Design the top of an outrunner motor's rotor for a spraying drone. It ties magnet ring, shaft and propeller together.

Datum: the propeller's flat seat, heights negative downward. The propeller sits on this face with four M3 screws on a 23 mm circle, each entering 5 mm. The shaft's 11.01 mm seat is pressed in at the centre, and its head rests on the top. A bearing spacer touches the underside at -5.5. The magnet ring, 90 mm outside and 87 mm inside, has its upper end at -11; the magnets in its bore reach up to -13. The fixed coils reach up to -10.5 and out to a radius of 39.5 mm.

Peak load is 125 N upward and 4.4 N m, at 4,800 rpm. The coils need air. Make it as light as is sensible; 1,600 a year.

Everything here has to run true to one axis, so the cap is turned from 6061-T6, then milled and drilled.

The centre is 5.5 mm thick, enough for the M3 threads, and flat over 34 mm. From there the top slopes to the rim. A spigot 1.5 mm deep centres the magnet ring for bonding. Inside, the 84 mm bore clears the coils by 2.5 mm, and the ceiling clears them by 5 mm.

A 16 mm cutter opens 14 vents through the rim, each 2.5 mm high. The ribs between them carry the motor's torque: 4.4 N m at 43.5 mm is 101 N, about 7 N each. Thrust stays in the centre, from the propeller's screws through the cap to the shaft's head.

Eight round pockets, 16 mm across and 1.5 mm deep, lighten the underside and leave at least 1.7 mm of metal above. The shaft hole is 10.97 mm for the press fit.

The model, in CadQuery:

```python
"""Bell cap. Heights run up from the arm tube's axis: the propeller's seat, the brief's zero, lies at z = 77."""

import cadquery as cq

MOTOR_D = 90
FLUX_BORE = 87
FLUX_TOP = 66
CAP_SPIGOT, CAP_BORE, CAP_CEILING, CAP_RIM, CAP_TOP, CAP_FLAT_D = 1.5, 84, 71.5, 73, 77, 34
CAP_POCKETS, CAP_POCKET_D, CAP_POCKET_R, CAP_POCKET_TOP = 8, 16, 24, 73
VENTS, VENT_D, VENT_R, VENT_Z, VENT_H = 14, 16, 48, 67.5, 2.5
CAP_HOLE = 10.97
PROP_PCD = 23


def half_section(points):
    """A turned piece's outline from (radius, z) points."""
    return cq.Workplane("XZ").polyline(points).close()


rim, spigot, hole = MOTOR_D / 2, FLUX_BORE / 2 - 0.02, CAP_HOLE / 2
cap = half_section([
    (hole, CAP_TOP), (CAP_FLAT_D / 2, CAP_TOP), (rim - 1, CAP_RIM), (rim, CAP_RIM - 1), (rim, FLUX_TOP), (spigot, FLUX_TOP),
    (spigot, FLUX_TOP - CAP_SPIGOT), (CAP_BORE / 2, FLUX_TOP - CAP_SPIGOT), (CAP_BORE / 2, CAP_CEILING), (hole, CAP_CEILING),
]).revolve(360, (0, 0, 0), (0, 1, 0))

vents = (
    cq.Workplane("XY", origin=(0, 0, VENT_Z))
    .polarArray(VENT_R, 0, 360, VENTS)
    .circle(VENT_D / 2)
    .extrude(VENT_H)
)
pockets = (
    cq.Workplane("XY", origin=(0, 0, CAP_CEILING))
    .polarArray(CAP_POCKET_R, 0, 360, CAP_POCKETS)
    .circle(CAP_POCKET_D / 2)
    .extrude(CAP_POCKET_TOP - CAP_CEILING)
)
prop_holes = (
    cq.Workplane("XY", origin=(0, 0, CAP_CEILING))
    .polarArray(PROP_PCD / 2, 45, 360, 4)
    .circle(3 / 2)
    .extrude(CAP_TOP - CAP_CEILING)
)

result = cap.cut(vents).cut(pockets).cut(prop_holes)
```
